- Carries one end of a linear stage's bottom rail and fixes it to a bench with M6 screws.
- Datum: the rail's underside and middle plane. The rail is 60 mm wide. It has two nut slots at ±15 mm, each with a 2 mm lip, 7.4 mm deep in all, for M5 square nuts 4 mm thick.
- The bench screws must go in from above, beside the rail, with the rail already in place.
- Worst load on one foot: 200 N down, with 18 N m tilting across the rail.
- The rail may stand at most 20 mm above the bench.
- Indoor use; 600 a year.

The foot has to spread sideways past the rail and hide one set of screws underneath. A plate of 6061-T6, 58 x 93 x 9 mm, milled from both faces, does that.

Four M6 holes lie on 40 x 75 mm. Their 11 mm counterbores start 32 mm from the middle, 2 mm outside the rail, so a key goes straight down. They are 6 mm deep and the heads lie flush. Tilting about the foot's edge, 18 N m over 84 mm pulls 214 N on two bench screws.

Four M5 screws come from below on a 30 mm square. Their counterbores are 5.5 mm deep, so the 5 mm heads stay clear of the bench. The 3.5 mm left under each head sees about 200 N over 93 mm² of shear area, or 2 MPa. An M5 x 10 screw then passes the lip and fills the nut, ending inside the slot.

CAD program (build123d, mm):

```python
"""Foot. It stands on the bench at z = 0 and the rail's underside lies on it at z = 9; x runs along the rail, from the foot's middle."""

from math import cos, pi, radians, sin
from build123d import *

CLEARANCE = {3: 3.4, 4: 4.5, 5: 5.5, 6: 6.6}
COUNTERBORE = {3: 6.0, 4: 7.5, 5: 9.5, 6: 11.0}
HEAD = {3: 5.5, 4: 7.0, 5: 8.5, 6: 10.0}
EDGE = 0.3  # broken edges and the mouths of tapped holes
BELT_PITCH, BELT_BACK, BELT_LAND = 5.0, 1.17, 0.57  # back and land lie so far from the cords
NEMA_HOLES = 47.14
MOTOR_SHAFT_L = 30.0
SLOT_SCREW = 5
COVER_SCREW = 4
HEAD_RELIEF = 0.2  # the covers' screw heads lie so far under the face, and so far clear of the housing
SPACER_T = 1.5
AXLE_SHORT = 0.3
WIPER_W = 8.0
WIPER_PRESS = 0.8
SLEEVE_L = 31.0
TAB_RIM = 0.25
COUPLING_L = 34.0
DISC_GAP = 4.0
COUPLING_HUB_L = (COUPLING_L - DISC_GAP) / 2


class Module:
    """What follows from a module's sizes."""

    def __init__(self):
        self.pitch_r = self.teeth * BELT_PITCH / (2 * pi)
        self.belt_top = self.axis_z + self.pitch_r + BELT_BACK
        self.land_z = self.axis_z + self.pitch_r - BELT_LAND
        self.block_l = self.setback + SLEEVE_L
        self.tab_w = HEAD[self.draw_screw] + 2 * TAB_RIM
        self.centres = self.rail_l + 2 * self.axis_x
        self.stroke = self.rail_l - self.carriage_l - 2 * self.bumper_h
        self.roller_y = self.rod_y + self.rod_d / 2 + self.roller_d / 2 - self.roller_groove
        self.roller_z = self.rod_z - self.roller_w / 2
        self.roller_roof = self.roller_z + self.roller_w + SPACER_T
        self.axle_l = self.carriage_top - AXLE_SHORT - self.roller_z
        self.wiper_y = self.rod_y + self.rod_d / 2 - WIPER_PRESS + WIPER_W / 2
        self.cover_screws = [(self.cover_d / 2 * cos(radians(a)), self.cover_d / 2 * sin(radians(a))) for a in self.cover_angles]
        self.seat_y = self.width / 2 - self.bearing_depth  # a bearing's outer face
        # A coupling is set along its shaft so that the motor's shaft fills the outer hub and stops at the discs
        self.coupling_at = self.bracket_l - MOTOR_SHAFT_L - DISC_GAP - COUPLING_HUB_L


class Lower(Module):
    name, width, at = "Lower", 60.0, -10.0  # at: the carriage's place from the rail's middle

    # Rail; half of its outline, below the lips and between them, and of its hollow as (y, z, corner radius)
    rail_l, rail_h = 340.0, 57.5
    rod_d, rod_y, rod_z = 10.0, 22.5, 49.5
    lip_y, lip_r, lip_groove_z = 24.7, 2.5, 43.4
    shoulder = [(width / 2, 0, 0.5), (width / 2, 39.3, 0.5), (27.8, 39.8, 0.5), (27.3, 41.2, 0.5), (lip_y, 41.5, 0.5)]
    channel = [(16, rail_h, 4), (16, 46.2, 1.5)]
    hollow = [(4.2, 13.4, 3.5), (4.2, 2.4, 1), (8.6, 2.4, 1), (8.6, 9.6, 1.5), (22.3, 9.6, 1), (22.3, 12.3, 1), (26.8, 12.3, 1), (26.8, 30.4, 1), (23.8, 30.4, 1),
              (23.8, 39, 1), (21.2, 42.2, 2), (17, 44.2, 2), (13.3, 44.2, 1), (13.3, 37.3, 3.8), (4.7, 37.3, 3.8), (4.7, 44.2, 1)]
    side_slots = [(35.6, 3.2, 1.4, 5.7, 4.0), (5.8, 5.3, 1.6, 8.3, 5.5)]  # z, mouth, lip, chamber height, depth: for DIN 562 nuts M3 and M5
    flank_z, flank_flutes = 18.5, 10
    slot_y, ports, port_screw, port_screw_l = 15.0, [(-9, 41.5), (9, 41.5), (0, 9.4)], 5, 20.0

    # Housing
    housing_l, housing_h, housing_r, axis_x, axis_z = 69.0, 67.0, 2.0, 37.0, 36.0
    wall, cavity_w, cavity_z, cavity_r = 9.0, 30.0, (5.0, 62.0), 6.5
    grooves, groove_pitch, groove_w, groove_depth, rib_h = 8, 4.3, 2.5, 1.2, 0.0
    notches = [(7.0, 32.6, 38.6, 4.0), (9.0, -2.0, 10.5, 5.5)]  # length, from z, to z, depth: the ways in for slot nuts
    side_holes, side_screw, side_thread, side_lead = NEMA_HOLES, 5, 19.5, EDGE  # a key reaches the bracket's screws through the motor's holes
    end_screws = [(23.0, 6.0), (23.0, 54.0)]
    bumper_y, bumper_z, bumper_l, bumper_w, bumper_h, bumper_r, stem_d = 22.0, 62.5, 13.0, 9.0, 5.0, 3.0, 5.0

    # Bearing cover
    cover_d, cover_gap, cover_depth, cover_angles, cover_hole = 54.0, 0.2, 7.0, (-90, -18, 54, 126, 198), 21.0
    dish_d, dish_depth, spoke_w = (24.0, 38.0), COVER_SCREW + HEAD_RELIEF, 9.5
    bore_d, bearing, bearing_depth = 42.0, (20.0, 37.0, 9.0), 6.5  # 6904

    # End cover
    end_t, end_face, end_face_r = 6.0, (56.0, 1.5, 63.0), 3.0  # face: width, from z, to z
    rim, boss_r, panel_depth = 2.5, 6.0, 2.5
    diamond_z, diamond, diamond_depth, bar_w, bar_depth = 33.0, 29.0, 0.8, 3.0, 1.5

    # Pulley, stub and belt
    teeth, belt_w, pulley_w, hub_l = 25, 25.0, 26.0, 52.0
    flange_d, flange_hub_d = 41.4, 24.0
    key, key_seat, keyway_to, lock_screw = (5.0, 3.0, 20.0), 1.9, 8.3, (4, 8.0)  # DIN 6885-3 key: width, height, length

    # Carriage
    carriage_l, carriage_w, carriage_r, carriage_z, carriage_top = 130.0, 115.0, 9.0, 40.5, 73.5
    tunnel_w, tunnel_z, tunnel_r, recess_w, top_flutes = 58.0, 58.4, 4.0, 58.0, (16.0, 19.0, 22.0, 25.0)
    load_holes, load_screw, load_thread = [(57.0, 47.0), (16.0, 41.0), (0.0, 47.0)], 6, 13.0
    roller_type, roller_d, roller_w, roller_groove, roller_ring_d = "SG25", 30.0, 14.0, 1.5, 13.0
    roller_x, dowels = 38.0, [(25.0, -50.0), (-25.0, 50.0)]  # the plate swings about the first dowel
    axle_d, axle_head_d, axle_socket, stud, nut_well = 8, 12.0, 4.0, 6, (16.0, 8.5)

    # Tension block
    block_w, block_top, hump_w, hump_top, sleeve_w = 49.0, 65.0, 27.0, 70.5, 29.4
    setback, setback_w, mouth_angle = 5.5, 31.0, 30.0  # between its wings the block stands back for the screws' heads
    draw_screw, draw_y, draw_z, middle_z, middle_seat = 5, 9.0, 65.2, 65.8, setback
    draw_screw_l, draw_thread, middle_screw_l = 45.0, 15.0, 12.0
    lock_x, lock_y, lock_seat, lock, lock_l = 9.5, 20.0, 69.0, 4, 10.0

    # Motor bracket and coupling, measured out from the housing's side
    bracket_l, base, base_r, base_t, base_hole, motor_t, bracket_screw_l = 58.0, (58.0, 58.0), 5.0, 8.0, 24.0, 6.5, 20.0
    pilot_h = 1.5
    coupling_turn = 90.0


LOWER = Lower()
FOOT_L, FOOT_W, FOOT_T, FOOT_R, FOOT_HOLES, FOOT_SCREW = 58.0, 93.0, 9.0, 10.0, (40.0, 75.0), 6
FOOT_SLOT_X = 15.0
SINK = 5.5
DOWN = (Align.CENTER, Align.CENTER, Align.MAX)
CUT = Mode.SUBTRACT


def fours(a, b):
    return [(-a, -b), (a, -b), (-a, b), (a, b)]


def top(z):
    return Plane.XY.offset(z)


def underside(z):
    return Plane((0, 0, z), x_dir=(1, 0, 0), z_dir=(0, 0, -1))


def bore(d, depth, lead=0.0):
    Cylinder(d / 2, depth, align=DOWN, mode=CUT)
    if lead:
        Cone(d / 2, d / 2 + lead, lead, align=DOWN, mode=CUT)


def counterbored(size, sink, depth):
    bore(COUNTERBORE[size], sink)
    bore(CLEARANCE[size], depth)


with BuildPart() as part:
    with BuildSketch():
        RectangleRounded(FOOT_L, FOOT_W, FOOT_R)
    extrude(amount=FOOT_T)
    chamfer(part.edges().group_by(Axis.Z)[-1], EDGE)
    with Locations(top(FOOT_T)), GridLocations(*FOOT_HOLES, 2, 2):
        counterbored(FOOT_SCREW, FOOT_SCREW, FOOT_T)
    with Locations(underside(0)), Locations(fours(FOOT_SLOT_X, LOWER.slot_y)):
        counterbored(SLOT_SCREW, SINK, FOOT_T)

result = part.part
```
